The spray tank of a drone is a hollow HDPE moulding with a 3 mm wall, and it needs a threaded mouth at least 90 mm wide. The tank has a 108 mm hole in a flat seat 120 mm across. The cap has a right-hand trapezoid thread of 6 mm pitch, 115.6 mm at its major and 111.6 at its minor diameter, from 7 to 22 mm below the mouth; its skirt reaches 33 mm down, and under it a rubber tether ring, 2 mm thick with a 110.4 mm bore, must stay on the neck. A sponge seal, 100 to 111.6 mm in diameter, closes on the mouth. Closing takes about 3 N m by hand, the liquid is pesticide, and 2,000 are needed a year.

A leak here would wet the operator, so neck and tank become one: the neck is HDPE like the tank and is spin-welded on. Made separately by injection moulding, its thread keeps its size, which a hollow-moulded tank can't promise.

The weld flange is 118 mm across and 3.5 mm thick, inside the 120 mm seat. Below it a spigot, 108 mm in diameter and 3 mm long, centres the neck in the hole and ends flush with the tank's inner face. The bore is 104 mm at its narrowest.

Two turns of thread, 115 mm over the crests and 2 mm deep, leave the cap 0.3 mm of play all round. The neck is 49 mm high: below the thread, a plain length of 111 mm diameter takes the cap's skirt and then the tether ring, which it stretches by 0.6 mm. At the mouth the wall is 2.9 mm, a narrow rim that bites into the sponge. The bore widens toward the mouth, so the core draws out there.

The model, in CadQuery:

```python
"""Filler neck."""

import math
import cadquery as cq

FINE_DRAFT = 0.6
TANK_WALL = 3
FILLER_D = 115
FILLER_Z = 429
HEAD_Z = 380
NECK_DEPTH = 2
NECK_FLANK = 15
FILLER_PITCH = 6
FILLER_TURNS = 2
FILLER_THREAD = (7, 22)
FILLER_HOLE = 108
FILLER_FLANGE = (118, 3.5)


def tan(angle):
    return math.tan(math.radians(angle))


def turned(points):
    """A body of revolution about Z, from (radius, height) corners."""
    return cq.Workplane("XZ").polyline(points).close().revolve(360, (0, 0, 0), (0, 1, 0))


def ridge(r0, w0, r1, w1, z, angle, pitch):
    """A length of trapezoid thread."""
    path = cq.Wire.makeHelix(pitch, pitch * angle / 360, r0)
    return (
        cq.Workplane("XZ")
        .polyline([(r0, -w0 / 2), (r1, -w1 / 2), (r1, w1 / 2), (r0, w0 / 2)])
        .close()
        .sweep(path, isFrenet=True)
        .translate((0, 0, z))
    )


def neck_thread(tip, width, pitch, z, first, last):
    """Half turns of a neck's thread, or of its cap's groove: so wide at the radius tip, and at the height z where they pass the bearing 0."""
    foot = tip - NECK_DEPTH - 0.3
    half_turn = ridge(foot, width + 2 * (tip - foot) * tan(NECK_FLANK), tip, width, z, 180, pitch).val()
    return cq.Workplane("XY").newObject(
        [
            half_turn.moved(cq.Location((0, 0, k * pitch / 2), (0, 0, 1), 180 * k))
            for k in range(round(2 * first), round(2 * last))
        ]
    )


def neck(d, pitch, turns, thread, length, hole, flange):
    """A threaded neck with its mouth at z = 0: at length, its flange is welded to the tank, and its spigot centres it in the hole."""
    root, rim, bore = d / 2 - NECK_DEPTH, flange[0] / 2, hole / 2 - 1.9
    body = turned(
        [
            (bore + (length + TANK_WALL) * tan(FINE_DRAFT), 0),
            (root, 0),
            (root, length - flange[1]),
            (rim, length - flange[1] + 0.4),
            (rim, length),
            (hole / 2, length),
            (hole / 2, length + TANK_WALL - 0.5),
            (hole / 2 - 0.5, length + TANK_WALL),
            (bore, length + TANK_WALL),
        ]
    )
    return body.union(neck_thread(d / 2, pitch / 3, pitch, thread[0] + 0.5, 0, turns))


result = neck(FILLER_D, FILLER_PITCH, FILLER_TURNS, FILLER_THREAD, FILLER_Z - HEAD_Z, FILLER_HOLE, FILLER_FLANGE)
```
